Each rotor of our 345 g quadcopter needs a piece that is both its bumper and its landing leg. That makes 400 a year. Datum: rotor axis, height 0 at the floor, mm.

- The arm is a 3 thick plate, underside at 34. Its end is 16.4 wide with a 9.5 radius, narrowing to 12.6 at 16.5 inboard.
- The motor hangs below on four M2 screws from above, on a 12 circle, 45° off the arm. They also hold this part and must stay tight.
- A cooling ring, 35 across, lies at 32.5 to 34.
- The propeller is 76 across and turns at heights of about 14 to 19; its stud ends at 10.2.
- Shield 45° to each side of the arm. Width limit: 56 from the axis at those edges. A sensor looks out over the arm from height 55.6, through a window that begins at 46.

Loads: 145 N up and slightly inward at the foot in a 1 m drop, with no more than 10 of travel; 90 N from a wall at the edges.

A leg that must give about 10 mm and spring back wants a tough plastic. I use PA12, laser-sintered, because the windows and undercuts face several ways.

The guard is a quarter dome, 46.6 mm in radius, that droops from a cap on the arm to the floor. Ribs, a knee rail and a foot rail carry it; six windows save mass and let air through. Keels under the two middle ribs stiffen the path to the foot and still clear the blade tips by 3.8 mm. A 14 mm radius runs the cap into the edge ribs, where a wall load bends hardest. Whether the drop stays within the stroke must be tested. The fall brings 3.4 J, and four legs that spring evenly up to 145 N over 10 mm take only 2.9 J. Unless the rest is lost elsewhere, each foot sees about 170 N if its leg gives the full 10 mm, and more if the leg is stiffer. So press one leg first and plot force against travel, until the area under the curve is its quarter of the fall, 0.85 J: by then it must not have cracked or given more than 10 mm.

The cap's skirt fits the arm with 0.2 mm play and stops it turning. Nylon creeps under a screw head, so each hole is 3.2 mm with a 5.2 mm recess for a flanged metal sleeve, which takes the preload. The rim ends at 42.3 mm, below the sensor.

CAD program (CadQuery, mm):

```python
"""Guard."""

import math
import cadquery as cq

FRAME_Z, FRAME_T = 34, 3
FRAME_TOP = FRAME_Z + FRAME_T
ARM_W = 12.6
PAD_W = 16.4
PAD_R = 9.5
PAD_TAPER = -8
PAD_BACK = -16.5
MOTOR_PCD = 12
GUARD_SPAN, GUARD_FLOOR, GUARD_RIM, GUARD_SKIRT = 90, 40, 42.3, 34.2
GUARD_W, RIB_T, STRUT_T, GUARD_PLAY, GUARD_NOSE, GUARD_LIP, KNEE_R = 25.4, 1.6, 3, 0.2, 16, 1.5, 6
RIB_LINE = [(16.5, GUARD_RIM), (42.2, 29.8), (46.3, 22.6), (46.6, 0)]
SKIN_LINE = [(17, GUARD_FLOOR), (41.6, 28.8), (45.3, 22.3), (45.5, 0)]
PANEL_LINE = [(17, 37.8), (40.7, 27.3), (43.9, 22.6), (44.1, 0)]
UNDER_LINE = [(17.8, GUARD_SKIRT), (39.5, 24.8), (42.5, 20.6), (42.6, 0)]  # the root is deepened down to the cooling ring, for a fall or a bump
KEEL_LINE = [(17.8, GUARD_SKIRT), (22, 30), (37.5, 22.8), (41.8, 18.6), (42, 0)]  # under the two middle ribs, for the same loads at the foot
CAP_NECK, RIM_DRAFT, ROOT_R = 16.6, 20, 14  # the skirt runs into the edge ribs by this radius, with no undercut
LIMITER_D = 3
LIMITER_FLANGE = 5
LIMITER_SEAT = 39
FOOT_RISE, SIDE_AT, GUARD_WINDOW_W, GUARD_HOLE = 25, 30, 16, 5
GUARD_POCKET = (-11.5, 7, 11, 1.8)  # under the floor, behind the screws: middle, length, width and depth
UPPER_WINDOW, LOWER_WINDOW = (GUARD_NOSE, 39), (4.8, 21.4)
SIDE_WINDOW = [(-6.7, 7), (6.6, 12), (6.6, 15.6), (-6.7, 20.8)]
SIDE_PANEL = [(-8.4, 0), (9.6, 0), (9.6, 19.4), (1.5, 21.2), (-6.5, 26.4), (-8.4, 25.4)]
EYE_PLANE = (33, 32, 30)  # radius, height and slope of the plane of the three-cornered window
EYE = [(-15, 2.4, 1), (4.6, -5.6, 2), (12.5, 8.6, 2.5)]
SCOOP, SCOOP_FROM = [(-5, 30), (2, 25.6, 12), (9.2, 20.4, 2.6), (6.4, 33), (-5, 33)], 36


def corners(x, y):
    return [(x, y), (-x, y), (-x, -y), (x, -y)]


def slab(x, y, z):
    """A block between the given limits."""
    return cq.Workplane("XY", origin=(x[0], y[0], z[0])).box(x[1] - x[0], y[1] - y[0], z[1] - z[0], centered=False)


def outline(points, radius=0):
    """A polygon with all its corners rounded by radius, or single ones by a third number."""
    flat = [p[:2] for p in points]
    shape = cq.Sketch().polygon([*flat, flat[0]])
    for x, y, r in ((*p, radius)[:3] for p in points):
        if r:
            shape = shape.vertices(cq.selectors.NearestToPointSelector((x, y, 0))).fillet(r).reset()
    return shape


MOTOR_HOLES = corners(MOTOR_PCD / 2 * math.cos(math.pi / 4), MOTOR_PCD / 2 * math.sin(math.pi / 4))


def motor_pad(grow=0):
    """The end of an arm, or the pocket for it in the cap, about the rotor's axis."""
    width, neck, radius = PAD_W / 2 + grow, ARM_W / 2 + grow, PAD_R + grow
    front = math.sqrt(radius**2 - width**2)
    return (
        cq.Workplane("XY", origin=(0, 0, FRAME_Z))
        .moveTo(PAD_BACK, -neck)
        .lineTo(PAD_TAPER, -width)
        .lineTo(front, -width)
        .threePointArc((radius, 0), (front, width))
        .lineTo(PAD_TAPER, width)
        .lineTo(PAD_BACK, neck)
        .close()
        .extrude(FRAME_T)
    )


def dome(line):
    """All that lies under one of the guard's lines, with a rounded knee."""
    knees = [(*knee, KNEE_R) for knee in reversed(line[1:-1])]
    profile = outline([(0, -1), (line[-1][0], -1), *knees, line[0], (0, line[0][1])])
    return cq.Workplane("XZ").placeSketch(profile).revolve(360, (0, 0, 0), (0, 1, 0))


half, inner, far = GUARD_W / 2, GUARD_W / 2 - RIB_T, RIB_LINE[-1][0] + 5
spread, rise = math.tan(math.radians(GUARD_SPAN / 2)), math.tan(math.radians(FOOT_RISE))
foot, nose = [(0, 0), (half, 0), (far, (far - half) * rise)], half / spread
side_angle = math.radians(SIDE_AT)
side = cq.Plane(
    origin=(0, 0, 0),
    xDir=(-math.sin(side_angle), math.cos(side_angle), 0),
    normal=(math.cos(side_angle), math.sin(side_angle), 0),
)
# The fields between the ribs are sunk, their lower panels deeper; they, the three-cornered window and its scoop all stop at the lip
# along the foot, and at the edge rib, which runs unbroken from root to tip
start = (half + STRUT_T * math.hypot(1, spread)) / spread
tip = (far, half + (far - start) * spread)
fields = (
    cq.Workplane("XY")
    .placeSketch(
        outline([(nose, 0), (far, 0), (far, inner), (nose, inner)]),
        outline([(start, half, 0.8), (far, half), tip]),
    )
    .extrude(GUARD_RIM + 1)
    .cut(dome(SKIN_LINE))
)
eye = (
    cq.Workplane("XY", origin=(EYE_PLANE[0], 0, EYE_PLANE[1]))
    .transformed(rotate=(0, EYE_PLANE[2], 0))
    .placeSketch(outline(EYE))
    .extrude(7, both=True)
    .rotate((0, 0, 0), (0, 0, 1), SIDE_AT)
)
scoop = cq.Workplane(side).workplane(offset=SCOOP_FROM).placeSketch(outline(SCOOP)).extrude(far - SCOOP_FROM)
within_strut = cq.Workplane("XY").placeSketch(outline([(start - nose, 0), (far, 0), tip])).extrude(GUARD_RIM + 1)
lip = (
    cq.Workplane("YZ")
    .polyline([(0, -1), (far, -1), *[(y, z + GUARD_LIP) for y, z in reversed(foot)]])
    .close()
    .extrude(2 * far)
)
hollows = (
    cq.Workplane(side)
    .placeSketch(outline(SIDE_PANEL, 0.9))
    .extrude(far)
    .union(slab((0, far), (0, inner), (0, LOWER_WINDOW[1] + 1)))
    .cut(dome(PANEL_LINE))
    .union(eye)
    .union(scoop)
    .intersect(within_strut)
    .union(fields)
    .cut(lip)
)
keel = (
    slab((half, far), (GUARD_WINDOW_W / 2, half), (0, GUARD_RIM))
    .intersect(dome(PANEL_LINE))
    .cut(dome(KEEL_LINE))
)
below_foot = cq.Workplane("YZ").polyline([(0, -1), (far, -1), *reversed(foot)]).close().extrude(far)
wing = (
    cq.Workplane("XY")
    .placeSketch(outline([(0, 0), (far, 0), (far, far * spread), (nose, half, ROOT_R), (0, half)]))
    .extrude(GUARD_RIM)
    .intersect(dome(RIB_LINE))
    .cut(dome(UNDER_LINE))
    .cut(below_foot)
    .cut(hollows)
    .cut(cq.Workplane(side).placeSketch(outline(SIDE_WINDOW, 0.9)).extrude(far))
    .union(keel)
)

# The cap over the arm's end: floor, rim and a skirt that locates it
neck = CAP_NECK / 2
guard = (
    cq.Workplane("XY", origin=(0, 0, GUARD_SKIRT))
    .polyline([(PAD_BACK, -neck), (PAD_TAPER, -half), (0, -half), (0, half), (PAD_TAPER, half), (PAD_BACK, neck)])
    .close()
    .extrude(GUARD_RIM - GUARD_SKIRT)
    .union(wing)
    .union(wing.mirror("XZ"))
)
back, neck = PAD_BACK + RIB_T, neck - RIB_T / 2
recess = (
    cq.Workplane("XY", origin=(0, 0, GUARD_RIM))
    .placeSketch(
        outline([(back, -neck, 2), (PAD_TAPER + 0.4, -inner, 2), (far, -inner), (far, inner), (PAD_TAPER + 0.4, inner, 2), (back, neck, 2)])
    )
    .extrude(GUARD_FLOOR - GUARD_RIM, taper=RIM_DRAFT)
)
middle, length, width, depth = GUARD_POCKET
pocket = slab(
    (middle - length / 2, middle + length / 2), (-width / 2, width / 2), (FRAME_TOP, FRAME_TOP + depth)
).edges("|Z").fillet(2)
guard = guard.cut(recess).cut(motor_pad(GUARD_PLAY)).cut(pocket)

# Middle windows, above and below the knee rail
window_y = (-GUARD_WINDOW_W / 2, GUARD_WINDOW_W / 2)
upper = slab(UPPER_WINDOW, window_y, (LOWER_WINDOW[1] + 2, LOWER_WINDOW[1] + 2 + GUARD_RIM)).edges("|Z").fillet(2)
lower = slab((UPPER_WINDOW[1], UPPER_WINDOW[1] + 10), window_y, LOWER_WINDOW).edges("|X").fillet(1)
guard = guard.cut(upper).cut(lower)

# The motor's four screws hold the guard; the flanges of their sleeves are sunk in its floor
guard = (
    guard.copyWorkplane(cq.Workplane("XY", origin=(0, 0, GUARD_FLOOR)))
    .pushPoints([(0, 0)])
    .hole(GUARD_HOLE, GUARD_FLOOR - FRAME_TOP)
    .pushPoints(MOTOR_HOLES)
    .cboreHole(LIMITER_D + GUARD_PLAY, LIMITER_FLANGE + GUARD_PLAY, GUARD_FLOOR - LIMITER_SEAT, GUARD_FLOOR - FRAME_TOP)
)

result = guard
```
